This is the housing of a small single-acting air cylinder on a robot gripper. Datums are the bore axis and the front face; positions run rearward in mm.

- Clamp plate: 15.5 below the axis; two M4 screws 38 apart, 16.5 back, with 2 of adjustment each way along the axis.
- Piston: 17.85 diameter, running between 8.5 and 31.5; its seal's free lip is 18.6; a 15 washer, a nut and the rod's end reach 36.5.
- Cover: plate 21.4 square and 5 thick, set flush; spigot 17.9 x 3.5 behind it; four M2.5 screws on 16 x 16 reach 5.6 past the plate.
- Two opposed M5 fittings: at axis height, 34 back, on 7.8 gaskets.
- Damper: 6 diameter, from 36.5 to 39.5, stuck in.
- Loads: 7 bar inside, 98 N of grip along the axis, 450 N on the cover.
- Room: 55 wide, 32 high, 46 long.
- 5 to 60 °C; 6,000 a year.

The housing needs a closed rear end, feet and two ports, and 6,000 a year pays for a die. I die cast it in A380 with one slide for the bore, so there is no rear cap to seal. The die parts at axis height, except round the feet, and the barrel has 0.6 degrees of draft from there.

The barrel is 25 mm square, which leaves 3.5 mm round the 18 mm bore. At 7 bar the hoop stress is only 0.7 × 9 / 3.5 = 1.8 MPa. A cone of 20 degrees per side from 19 mm leads the 18.6 mm lip into the bore. The running bore ends at 32.5 mm, 1 mm behind the piston, and a 17.6 mm chamber follows.

The damper sits in a pocket 1.5 mm deep, with 2 mm of wall behind it. Bosses 0.8 mm high give the gaskets a flat seat. The parting line crosses that seat and the running bore has no draft, so both are cast with stock and machined to size. The feet are 3.5 mm thick, with slots that let the screws shift 2.5 mm each way.

The model, in CadQuery:

```python
"""Body; y runs rearward from the front face, and z = 0 is the mounting face, 15.5 below the bore axis."""

from math import radians, tan
import cadquery as cq

STROKE = 10
BARREL, BARREL_L, BARREL_R, BARREL_EDGE = 25, 41.5, 4, 0.5
AXIS_Z = 15.5  # the die parts at this height
NOSE_L, NOSE_STEP = 1, 0.08  # the seam where the die's slide ends
BARREL_DRAFT, FOOT_DRAFT, CORE_DRAFT = 0.6, 1.5, 1.5
RECESS, RECESS_R = 22, 2.8
RECESS_ROOT = 0.5  # radius at the recess's floor, cleared by a chamfer on the cover
BOSS_D, BOSS_H, BOSS_DRAFT, BOSS_EDGE, BOSS_ROOT = 9, 0.8, 10, 0.3, 0.3
PORT_Y = BARREL_L - 7.5
PORT_X = BARREL / 2 + BOSS_H
FOOT_W, FOOT_L, FOOT_T, FOOT_Y = 48, 16, 3.5, 16.5
FOOT_R, FOOT_EDGE, FOOT_ROOT = 1.2, 0.3, 1.2
SLOT_PITCH, SLOT_W, SLOT_CENTRES = 38, 4.5, 5
ARCH_W, ARCH_R, ARCH_TOE = 18, 6.5, 2
ARCH_H = AXIS_Z - BARREL / 2
SCREW_D, SCREW_P = 2.5, 0.45
PORT_D = 5
SCREW_TAPPED = 7
SCREW_DRILLED = 8.4
DRILL_POINT = 140
COVER_T = 5
MOULD_ROOT = 0.3
SCREW_GRID = 16
SPIGOT_L = 3.5
MOUTH_CHAMFER = 0.15
BORE = 18
REAR_WALL, CHAMBER_D, CHAMBER_R, OVERRUN = 3.5, 17.6, 1, 1  # air chamber behind the running bore
MOUTH_D, SEAL_LEAD = 19, 20  # the cone that leads the seal's lip into the bore
SKIRT_L = 6
HEAD_T = 7
DAMPER_T = 3
DAMPER_SUNK = 1.5
DAMPER_SEAT, DAMPER_DRAFT = 6.6, 15  # a cast pocket whose flank leads the damper in
FLOOR_Y = BARREL_L - REAR_WALL
SPIGOT_END_Y = COVER_T + SPIGOT_L
MOUTH_END_Y = COVER_T + (MOUTH_D - BORE) / 2 / tan(radians(SEAL_LEAD))
SKIRT_Y = SPIGOT_END_Y + STROKE
SHOULDER_Y = SKIRT_Y + SKIRT_L
CROWN_Y = SHOULDER_Y + HEAD_T
BORE_END_Y = CROWN_Y + OVERRUN
SCREW_SPOTS = [(u * SCREW_GRID / 2, v * SCREW_GRID / 2) for u, v in ((-1, 1), (1, 1), (1, -1), (-1, -1))]


def slope(angle):
    return tan(radians(angle))


def point_length(d):
    """Height of a drill's cone."""
    return d / 2 / slope(DRILL_POINT / 2)


def station(y):
    """The plane across the cylinder's axis at y; its z points to the rear."""
    return cq.Plane(origin=(0, y, AXIS_Z), xDir=(1, 0, 0), normal=(0, 1, 0))


def port_face(side):
    """The face of the left (-1) or right (1) port boss; its z points outward, its x up."""
    return cq.Plane(origin=(side * PORT_X, PORT_Y, AXIS_Z), xDir=(0, 0, 1), normal=(side, 0, 0))


def placed(part, plane):
    """The part, moved from the XY plane onto another."""
    return cq.Workplane(obj=part.val().moved(cq.Location(plane)))


def hanging_cone(bottom_r, top_r, height):
    """A cone whose top is at z = 0."""
    return cq.Workplane(obj=cq.Solid.makeCone(bottom_r, top_r, height, pnt=cq.Vector(0, 0, -height)))


def rounded_rectangle(width, length, r):
    return cq.Sketch().rect(width, length).vertices().fillet(r)


def turned(*points):
    """A section of (radius, y) points, revolved about y."""
    return cq.Workplane("XY").polyline(points).close().revolve(360, (0, 0, 0), (0, 1, 0))


def tapped_hole(d, pitch, tapped, drilled):
    """The room of a blind tapped hole with a chamfered mouth, from y = 0 rearward."""
    core = d - pitch
    return turned((0, 0), (d / 2 + MOUTH_CHAMFER, 0), (d / 2, MOUTH_CHAMFER), (d / 2, tapped), (core / 2, tapped),
                  (core / 2, drilled), (0, drilled + point_length(core)))


def barrel_half(y, length, inset=0):
    """A length of the barrel above the parting, from y rearward."""
    half = BARREL / 2 - inset
    top = half - half * slope(BARREL_DRAFT)
    return (
        cq.Workplane("XZ", origin=(0, y, AXIS_Z))
        .polyline([(-half, 0), (half, 0), (top, half), (-top, half)])
        .close()
        .extrude(-length)
        .edges("|Y")
        .edges(">Z")
        .fillet(BARREL_R - inset)
    )


def barrel_block():
    """The square barrel, drafted both ways from the parting."""
    rear_draft = (
        cq.Workplane("YZ", origin=(0, BARREL_L, AXIS_Z))
        .polyline([(0, 0), (0, BARREL), (-BARREL * slope(BARREL_DRAFT), BARREL)])
        .close()
        .extrude(BARREL, both=True)
    )
    return (
        barrel_half(0, NOSE_L, NOSE_STEP)
        .union(barrel_half(NOSE_L, BARREL_L - NOSE_L))
        .cut(rear_draft)
        .faces("<Y or >Y")
        .edges()
        .filter(lambda e: e.Center().z > AXIS_Z + BARREL_EDGE)
        .fillet(BARREL_EDGE)
        .mirror("XY", (0, 0, AXIS_Z), union=True)
    )


def foot_outline(height):
    """The feet's plan, drafted from the mounting face up to that height."""
    lean = (FOOT_T - FOOT_EDGE - height) * slope(FOOT_DRAFT)
    top = rounded_rectangle(FOOT_W - 2 * lean, FOOT_L - 2 * lean, FOOT_R + height * slope(FOOT_DRAFT))
    return cq.Workplane("XY", origin=(0, FOOT_Y, height)).placeSketch(top).extrude(-height, taper=FOOT_DRAFT)


def on_slot_mouth(edge):
    """Whether the edge is on the upper mouth of a mounting slot."""
    c = edge.Center()
    return (
        abs(c.z - FOOT_T) < 0.01
        and abs(abs(c.x) - SLOT_PITCH / 2) < SLOT_W / 2 + 0.5
        and abs(c.y - FOOT_Y) < SLOT_CENTRES
    )


def feet_block():
    """Both feet, with the webs that run up into the barrel's sides."""
    plate, column = foot_outline(FOOT_T), foot_outline(AXIS_Z)
    web = BARREL / 2 + (AXIS_Z - FOOT_T) * slope(BARREL_DRAFT)
    toe = web + FOOT_ROOT + FOOT_EDGE
    flank = (ARCH_R**2 - (ARCH_R - ARCH_H) ** 2) ** 0.5
    webs = (
        cq.Workplane("XZ")
        .polyline([(-toe, 0), (toe, 0), (toe, FOOT_T), (web, FOOT_T), (BARREL / 2, AXIS_Z),
                   (-BARREL / 2, AXIS_Z), (-web, FOOT_T), (-toe, FOOT_T)])
        .close()
        .extrude(-BARREL_L)
        .edges("|Y")
        .edges(cq.selectors.BoxSelector((-web - 0.1, 0, FOOT_T - 0.1), (web + 0.1, BARREL_L, FOOT_T + 0.1)))
        .fillet(FOOT_ROOT)
        .intersect(column)
    )
    feet = plate.faces(">Z").edges().fillet(FOOT_EDGE).union(webs)
    # Arch between the feet
    arch = (
        cq.Workplane("XZ")
        .center(0, ARCH_H - ARCH_R)
        .slot2D(ARCH_W - 2 * flank + 2 * ARCH_R, 2 * ARCH_R)
        .extrude(-BARREL_L)
    )
    feet = (
        feet.cut(arch)
        .edges("|Y")
        .edges(cq.selectors.BoxSelector((-ARCH_W, 0, -0.1), (ARCH_W, BARREL_L, 0.1)))
        .fillet(ARCH_TOE)
    )
    # Mounting slots
    slot_top = SLOT_W + 2 * FOOT_T * slope(CORE_DRAFT)
    slots = (
        cq.Workplane("XY", origin=(0, 0, FOOT_T))
        .pushPoints([(-SLOT_PITCH / 2, FOOT_Y), (SLOT_PITCH / 2, FOOT_Y)])
        .slot2D(SLOT_CENTRES + slot_top, slot_top, 90)
        .extrude(-FOOT_T, taper=CORE_DRAFT)
    )
    return feet.cut(slots).edges().filter(on_slot_mouth).fillet(FOOT_EDGE)


def body_outside():
    """Barrel, feet and port bosses, solid."""
    boss = (
        hanging_cone(BOSS_D / 2 + BOSS_H * slope(BOSS_DRAFT), BOSS_D / 2 - BOSS_H * slope(BOSS_DRAFT), 2 * BOSS_H)
        .edges(">Z")
        .fillet(BOSS_EDGE)
    )
    boss_roots = cq.selectors.BoxSelector(
        (-BARREL / 2 - 0.1, PORT_Y - BOSS_D / 2, AXIS_Z - BOSS_D / 2),
        (BARREL / 2 + 0.1, PORT_Y + BOSS_D / 2, AXIS_Z + BOSS_D / 2),
    )
    return (
        barrel_block()
        .union(feet_block())
        .union(placed(boss, port_face(-1)))
        .union(placed(boss, port_face(1)))
        .edges(boss_roots)
        .fillet(BOSS_ROOT)
    )


def cover_recess():
    """The room inside the body's rim."""
    return (
        cq.Workplane(station(0))
        .placeSketch(rounded_rectangle(RECESS, RECESS, RECESS_R))
        .extrude(COVER_T, taper=CORE_DRAFT)
        .faces(">Y")
        .edges()
        .fillet(RECESS_ROOT)
    )


def damper_pocket():
    """The room of the cast pocket in the rear wall, run on into the air chamber"""
    pocket = (
        hanging_cone(DAMPER_SEAT / 2 + DAMPER_T * slope(DAMPER_DRAFT), DAMPER_SEAT / 2, DAMPER_T)
        .edges(">Z")
        .fillet(MOULD_ROOT)
    )
    return placed(pocket, station(FLOOR_Y + DAMPER_SUNK))


outside, recess, pocket = body_outside(), cover_recess(), damper_pocket()
screw_hole = tapped_hole(SCREW_D, SCREW_P, SCREW_TAPPED, SCREW_DRILLED)
# Lead-in, running bore and air chamber
room = (
    turned((0, COVER_T), (MOUTH_D / 2, COVER_T), (BORE / 2, MOUTH_END_Y), (BORE / 2, BORE_END_Y),
           (CHAMBER_D / 2, BORE_END_Y), (CHAMBER_D / 2, FLOOR_Y), (0, FLOOR_Y))
    .edges("%CIRCLE")
    .edges(">Y")
    .fillet(CHAMBER_R)
    .translate((0, 0, AXIS_Z))
)
body = outside.cut(recess).cut(pocket).cut(room)
for x, z in SCREW_SPOTS:
    body = body.cut(screw_hole.translate((x, COVER_T, AXIS_Z + z)))
# Two opposed ports into the air chamber
body = body.cut(cq.Workplane(port_face(1)).circle(PORT_D / 2).extrude(-2 * PORT_X))
port_mouth = hanging_cone(PORT_D / 2 - MOUTH_CHAMFER, PORT_D / 2 + MOUTH_CHAMFER, 2 * MOUTH_CHAMFER)
for side in (-1, 1):
    body = body.cut(placed(port_mouth, port_face(side)))

result = body
```
